Wanted, 4,000 a year: a folding propeller blade for a crop sprayer's rotor that turns anticlockwise seen from above. Two blades make a propeller of 850 mm, pivoting 32.5 mm from the rotor's axis. The blade turns on a brass bush, 8 mm inside, 11 mm outside and 6.5 mm long, which is to be fixed in it for good. Hub plates 11.5 mm apart hold it between two 2 mm washers, with 1 mm left for a spring washer. A spacer in the hub stands 14.25 mm inboard of the pivot, and the blade must swing about 90° either way past it. An antenna stands 438 mm from the rotor's axis. The blade lifts up to 100 N and runs at up to 4,200 rpm, in rain, dust and pesticide mist.

A twisted blade at this volume calls for injection moulding, and PA6-GF30 can be moulded in one shot round the bush. The root is an eye of 28 mm, which clears the spacer by 0.25 mm, and 6.5 mm thick as the washers dictate. At about 83 g with its centre 174 mm from the rotor's axis, the blade pulls 2.8 kN; the eye has (28 − 11) × 6.5 = 110 mm² beside the bush, so 25 MPa. The chord is widest, 83 mm, at a radius of 123 mm, where the blade is pitched about 18°. It narrows to 27 mm at the tip, with 7° of pitch, while the thickness falls from 6.3 to 1.6 mm. The gate is at the root, so the melt runs from thick to thin. Such a thick root can hide voids, and moisture weakens nylon, so samples need sectioning and pull tests.

The part in CadQuery (millimetres):

```python
"""Blade CCW. The origin is on the pivot, midway through the root's thickness; the blade runs out along +x, and z points up.
The rotor's axis stands at x = -PIVOT_R, and the radii in BLADE_ROWS are measured from it."""

import math
import cadquery as cq

DRAFT = 1.5
PROP_R, PIVOT_R = 425, 32.5
ROOT_D, ROOT_THICK, GATE_DEPTH = 28, 6.5, 0.15
BLADE_BUSH = (8, 11)
BLADE_ROWS = [(48, 13.8, 0, -13.8, 0, 6.3), (66, 18, 2, -17, -1.5, 6.3), (85, 26, 5, -29, -6.5, 6), (104, 30, 7.5, -42, -14, 5.4),
              (123, 31, 8.5, -48, -17, 4.8), (147, 30, 8, -45, -15.5, 4.3), (181, 28, 7, -37, -11.5, 3.8), (235, 26, 6, -29, -7, 3.2),
              (300, 23.5, 5, -21, -3.7, 2.6), (363, 20, 4, -15, -1.6, 2.1), (PROP_R, 17, 3.5, -10, 0.3, 1.6)]
BLADE_EDGE, BLADE_SECTIONS = 1, 26


def slope(depth, angle=DRAFT):
    return depth * math.tan(math.radians(angle))


def blade_rows():
    """BLADE_ROWS at even steps, on a smooth curve through them."""
    rows, out = BLADE_ROWS, []
    rate = lambda k: [(b - a) / (rows[min(k + 1, len(rows) - 1)][0] - rows[max(k - 1, 0)][0]) for a, b in zip(rows[max(k - 1, 0)], rows[min(k + 1, len(rows) - 1)])]
    for n in range(BLADE_SECTIONS):
        radius = rows[0][0] + (PROP_R - rows[0][0]) * n / (BLADE_SECTIONS - 1)
        k = sum(row[0] < radius for row in rows[1:-1])
        step = rows[k + 1][0] - rows[k][0]
        t = (radius - rows[k][0]) / step
        out.append([a + (b - a) * t * t * (3 - 2 * t) + step * t * (1 - t) * ((1 - t) * p - t * q) for a, b, p, q in zip(rows[k], rows[k + 1], rate(k), rate(k + 1))])
    return out


def blade_section(row, hand):
    """An aerofoil with a blunt nose and tail, which fills out towards the root's oblong; a ridge on nose and tail gives them draft."""
    radius, lead_y, lead_z, trail_y, trail_z, thick = row
    grown = min(1, (radius - BLADE_ROWS[0][0]) / 60)
    camber, power = 0.5 + 0.4 * grown, math.log(0.5) / math.log(0.5 - 0.2 * grown)
    edge = BLADE_EDGE + (thick - 0.3 - BLADE_EDGE) * (1 - grown) ** 4
    steps, inset = [0, 0.06, 0.16, 0.3, 0.5, 0.7, 0.87, 1], slope(edge / 2, 3) / (lead_y - trail_y)
    chord = lambda u: cq.Vector(radius - PIVOT_R, hand * (lead_y + u * (trail_y - lead_y)), lead_z + u * (trail_z - lead_z))
    swell = lambda u: (thick - edge) * (4 * u ** power * (1 - u ** power)) ** 0.8
    upper, lower = ([chord(inset + u * (1 - 2 * inset)) + cq.Vector(0, 0, side * (edge / 2 + share * swell(u))) for u in steps] for side, share in ((1, camber), (-1, 1 - camber)))
    return cq.Wire.assembleEdges([
        cq.Edge.makeSpline(upper, parameters=steps), cq.Edge.makeLine(upper[-1], chord(1)), cq.Edge.makeLine(chord(1), lower[-1]),
        cq.Edge.makeSpline(lower, parameters=steps), cq.Edge.makeLine(lower[0], chord(0)), cq.Edge.makeLine(chord(0), upper[0])])


hand = 1

root_end = BLADE_ROWS[0][0] - PIVOT_R + 0.5
root = (
    cq.Workplane("XY")
    .moveTo(0, -ROOT_D / 2)
    .lineTo(root_end, -ROOT_D / 2)
    .lineTo(root_end, ROOT_D / 2)
    .lineTo(0, ROOT_D / 2)
    .threePointArc((-ROOT_D / 2, 0), (0, -ROOT_D / 2))
    .close()
    .extrude(ROOT_THICK / 2, both=True, taper=DRAFT)
)

# a flat for the mould's gate
gate_x = GATE_DEPTH - ROOT_D / 2
gate = (
    cq.Workplane("XZ")
    .polyline([(gate_x, 0), (gate_x + slope(ROOT_THICK, 0.7), ROOT_THICK), (-ROOT_D, ROOT_THICK),
               (-ROOT_D, -ROOT_THICK), (gate_x + slope(ROOT_THICK, 0.7), -ROOT_THICK)])
    .close()
    .extrude(ROOT_D, both=True)
)

blade = cq.Workplane(obj=cq.Solid.makeLoft([blade_section(row, hand) for row in blade_rows()]))
bush = cq.Workplane("XY").circle(BLADE_BUSH[1] / 2).extrude(ROOT_THICK, both=True)

result = root.cut(gate).union(blade).cut(bush)
```
